Design the body of a motor's power socket. It screws onto a flat aluminium housing. Datum: the housing's surface and the socket's centre, x along the row of pins.

- Plug, JN8 pattern: goes over a shroud 14.6 x 7.4 mm standing 4.5 mm above its seat, keyed one way by a rib on the +y side; its four screws are at 22.4 x 12 mm.
- Four contacts at 3 mm pitch, U, V, W and earth from -x to +x: 1 mm pins with a collar 1.8 mm across and 0.6 mm thick. They stand 4 mm above the floor, and earth 0.8 mm higher.
- Four 0.75 mm² leads are soldered to the tails underneath, and the joints sealed with resin.
- Housing: window 13.4 x 7.5 mm with corners of 2.5 mm radius, M2 threads 3 mm deep at x = ±11.2 for M2 x 5 pan-head screws (heads 4 mm across and 1.6 mm high), a 2.2 mm hole 2 mm deep at (-11.2, -6).
- Seal: sponge gasket, 17.8 x 13.5 x 1.5 mm, to be squeezed by a third.
- IP67, 200 V, 105 °C, flame-retardant. 50,000 a year.

The body insulates 200 V near hot aluminium, so it is moulded in PBT-GF30 V0 with the four contacts standing in the mould. Plastic closes round each collar, which locks the pin both ways. It doesn't bond to the metal, so a fine gap remains along each pin, and the resin underneath seals it.

The floor is 2.5 mm thick, so the collars of the ordinary pins and of the raised earth pin all lie inside it. The shroud's walls are 0.9 mm, and a rib on one long wall keys the plug.

Underneath, a recess 1 mm deep takes the 1.5 mm gasket. The base then meets the housing and sets the squeeze at a third. A skirt of 13 x 7.1 mm enters the window with 0.2 mm to spare and is also the well for the resin. A 1.8 mm peg allows one position only.

Lobes at the ends surround the two screws, whose heads sink 0.3 mm below the plug's seat. The four holes for the plug's screws are blind.

The part in build123d (millimetres):

```python
"""Power receptacle."""

import functools
from build123d import *

WINDOW = (13.4, 7.5)  # for the motor leads
WINDOW_R = 2.5
DRAFT = 1
GASKET_SEAT = 1
BASE, BASE_T, BASE_R, LOBE_R = (26.5, 17.5), 4.5, 2, 5.3
BASE_SCREW, BASE_SEAT, PLUG_HOLES = 11.2, 2.6, (22.4, 12)
POWER_SHROUD, POWER_SHROUD_H, SHROUD_WALL, SHROUD_R = (14.6, 7.4), 4.5, 0.9, 0.6
MOAT, MOAT_L = 1, 13  # a slot along each long side of the shroud
PLUG_KEY, PLUG_KEY_SUNK = (1.6, 1.2), 0.5  # the rib on the mouth's +y wall lets the plug in one way only
POWER_PITCH, POWER_PIN_D, POWER_PIN_H, EARTH_AHEAD = 3, 1, 4, 0.8  # the earth pin stands higher, so it makes first and breaks last
POWER_FLOOR, POWER_COLLAR, POWER_TAIL = 2.5, (1.8, 0.6), 2.6
POWER_GASKET, POWER_GASKET_R = (17.8, 13.5), 3
SKIRT_L, SKIRT_PLAY, SKIRT_WALL = 2.6, 0.4, 0.8  # it locates the receptacle, and is the well in which the solder joints are potted
BASE_PEG_AT, BASE_PEG_D, BASE_PEG_L = (-11.2, -6), 1.8, 1.5  # it lets the receptacle onto the housing one way only
LOW = (Align.CENTER, Align.CENTER, Align.MIN)
HIGH = (Align.CENTER, Align.CENTER, Align.MAX)


def outline(corners, plane=Plane.XY):
    """A closed outline through corners (x, y) or (x, y, radius)."""
    with BuildSketch() as shape:
        with BuildLine():
            Polyline(*[corner[:2] for corner in corners], close=True)
        make_face()
        for x, y, radius in (corner for corner in corners if len(corner) > 2 and corner[2]):
            fillet(shape.vertices().sort_by_distance((x, y, 0))[0], radius)
    face = shape.sketch.face()
    return plane * (face if face.normal_at().Z > 0 else -face)


def section(corners):
    """Half a section (radius, z), to be revolved."""
    return outline(corners, Plane.XZ)


POWER_PINS = [(POWER_PITCH * (k - 1.5), 0) for k in range(4)]  # U, V, W, earth
POWER_MOUTH_Z = BASE_T - MOAT
WELL_TOP = POWER_MOUTH_Z - POWER_FLOOR
SKIRT = (WINDOW[0] - SKIRT_PLAY, WINDOW[1] - SKIRT_PLAY)
POWER_COLLAR_Z = POWER_MOUTH_Z - (POWER_FLOOR + EARTH_AHEAD) / 2
POWER_CONTACTS = [(x, y, POWER_COLLAR_Z + EARTH_AHEAD * (k == 3)) for k, (x, y) in enumerate(POWER_PINS)]


def contact_profile(d, collar, tip, tail):
    """A pin, a collar and a solder tail."""
    r, outer, half = d / 2, collar[0] / 2, collar[1] / 2
    return [(0, tip), (0.6 * r, tip), (r, tip - r), (r, half), (outer, half), (outer, -half), (r, -half), (r, tail), (0, tail)]


POWER_PROFILE = contact_profile(POWER_PIN_D, POWER_COLLAR, POWER_MOUTH_Z + POWER_PIN_H - POWER_COLLAR_Z, WELL_TOP - POWER_TAIL - POWER_COLLAR_Z)


@functools.cache
def make_power_contact():
    with BuildPart() as contact:
        revolve(section(POWER_PROFILE), Axis.Z)
    return contact.part


@functools.cache
def potting_well():
    with BuildPart() as well:
        with BuildSketch(Plane.XY.offset(-SKIRT_L)):
            RectangleRounded(SKIRT[0] - 2 * SKIRT_WALL, SKIRT[1] - 2 * SKIRT_WALL, WINDOW_R - SKIRT_WALL)
        extrude(amount=SKIRT_L + WELL_TOP, taper=DRAFT / 2)
    return well.part


with BuildPart() as body:
    with BuildSketch() as base:
        RectangleRounded(*BASE, BASE_R)
        with GridLocations(2 * BASE_SCREW, 0, 2, 1):
            Circle(LOBE_R)
        fillet([v for v in base.vertices() if abs(abs(v.X) - BASE[0] / 2) < 0.01 and abs(v.Y) < LOBE_R], 1)
    extrude(amount=BASE_T)
    draft(body.faces().filter_by(Plane.XY, reverse=True), Plane.XY, DRAFT)
    top = Plane.XY.offset(BASE_T)
    with BuildSketch(top):
        RectangleRounded(*POWER_SHROUD, SHROUD_R)
    extrude(amount=POWER_SHROUD_H, taper=DRAFT / 2)
    with BuildSketch(top):
        with GridLocations(0, POWER_SHROUD[1] + MOAT, 1, 2):
            SlotOverall(MOAT_L, MOAT)
    extrude(amount=-MOAT, mode=Mode.SUBTRACT)
    mouth = (POWER_SHROUD[0] - 2 * SHROUD_WALL, POWER_SHROUD[1] - 2 * SHROUD_WALL)
    with BuildSketch(top.offset(POWER_SHROUD_H)):
        RectangleRounded(*mouth, SHROUD_R / 2)
    extrude(amount=POWER_MOUTH_Z - BASE_T - POWER_SHROUD_H, taper=DRAFT / 2, mode=Mode.SUBTRACT)
    with BuildSketch(Plane.XY.offset(POWER_MOUTH_Z)):  # keys the plug
        with Locations((0, (mouth[1] - PLUG_KEY[1] + SHROUD_WALL / 2) / 2)):
            Rectangle(PLUG_KEY[0], PLUG_KEY[1] + SHROUD_WALL / 2)
    extrude(amount=BASE_T + POWER_SHROUD_H - PLUG_KEY_SUNK - POWER_MOUTH_Z, taper=DRAFT / 2)
    with BuildSketch():  # the gasket's seat
        RectangleRounded(POWER_GASKET[0] + 0.6, POWER_GASKET[1] + 0.6, POWER_GASKET_R)
    extrude(amount=GASKET_SEAT, mode=Mode.SUBTRACT)
    with BuildSketch(Plane.XY.offset(GASKET_SEAT)):
        RectangleRounded(*SKIRT, WINDOW_R)
    extrude(amount=-GASKET_SEAT - SKIRT_L, taper=DRAFT / 2)
    add(potting_well(), mode=Mode.SUBTRACT)
    with Locations(BASE_PEG_AT):
        Cone(BASE_PEG_D / 2 - 0.1, BASE_PEG_D / 2, BASE_PEG_L, align=HIGH)
    with Locations(*POWER_CONTACTS):
        add(make_power_contact(), mode=Mode.SUBTRACT)
    with GridLocations(2 * BASE_SCREW, 0, 2, 1):
        Cylinder(2.4 / 2, BASE_SEAT, align=LOW, mode=Mode.SUBTRACT)
        with Locations((0, 0, BASE_SEAT)):
            Cone(2.25, 2.3, BASE_T - BASE_SEAT, align=LOW, mode=Mode.SUBTRACT)
    with Locations(top):
        with GridLocations(*PLUG_HOLES, 2, 2):  # for the plug's screws
            Cone(0.85, 0.95, BASE_T - 1.2, align=HIGH, mode=Mode.SUBTRACT)

result = body.part
```
